Two of these bring the load current into a panel ammeter, so 60,000 are needed a year. Each passes through a 4.3 mm hole in an insulating floor 2.5 mm thick. Inside, the floor has a hexagon pocket 7.3 mm across flats and 3 mm deep. Outside, an M4 washer and nut, 4 mm together, clamp the stud; a second such pair clamps the customer's ring lugs, which need up to 3 mm. The nuts are tightened to 1.2 N·m. A 2 mm resistance wire must be soldered to the inner end, clear of the pocket's edge. Current is 4 A, with surges of 40 A for 5 s.

The stud must conduct, take solder and resist the spanner. Brass does all three, and at 60,000 a year it is cold headed with a rolled thread, which wastes little metal.

The head is a hexagon 7 mm across flats, keyed in the pocket. Its 5.5 mm height adds up from 3 mm in the pocket, 0.3 mm of clearance above the edge, and a slot 2.2 mm deep. The slot is 2.1 mm wide, so the 2 mm wire drops in and is held while it is soldered.

The 4 mm shank is 14.5 mm long: 2.5 mm through the floor and 12 mm outside. Two nuts and washers use 8 mm, which leaves 4 mm for lugs and a little thread. A 0.5 mm chamfer starts the nut. At 1.2 N·m the clamping force is about 1,500 N, or 170 MPa in the thread, which work-hardened brass carries.

CAD program (FreeCAD, mm):

```python
"""Terminal stud."""

import math

import FreeCAD as App
import Part
from FreeCAD import Vector

BACK_Z = -43
STUD_D = 4
STUD_OUT = 12
STUD_POINT = 0.5
STUD_AF, STUD_HEAD, STUD_SEAT, STUD_SLOT, STUD_SLOT_DEPTH = 7, 5.5, -40.5, 2.1, 2.2

length = STUD_SEAT - BACK_Z + STUD_OUT
shank = Part.makeCylinder(
    STUD_D / 2, length - STUD_POINT, Vector(0, 0, STUD_POINT - length)
)
point = Part.makeCone(
    STUD_D / 2 - STUD_POINT, STUD_D / 2, STUD_POINT, Vector(0, 0, -length)
)

slot = Part.makeBox(
    2 * STUD_AF,
    STUD_SLOT,
    STUD_SLOT_DEPTH,
    Vector(-STUD_AF, -STUD_SLOT / 2, STUD_HEAD - STUD_SLOT_DEPTH),
)

corner_r = STUD_AF / math.cos(math.pi / 6) / 2
corners = [
    Vector(corner_r * math.cos(i * math.pi / 3), corner_r * math.sin(i * math.pi / 3), 0)
    for i in range(6)
]
head = Part.Face(Part.makePolygon(corners + corners[:1])).extrude(Vector(0, 0, STUD_HEAD))

result = head.multiFuse([shank, point]).cut(slot).removeSplitter()
Part.show(result)
```
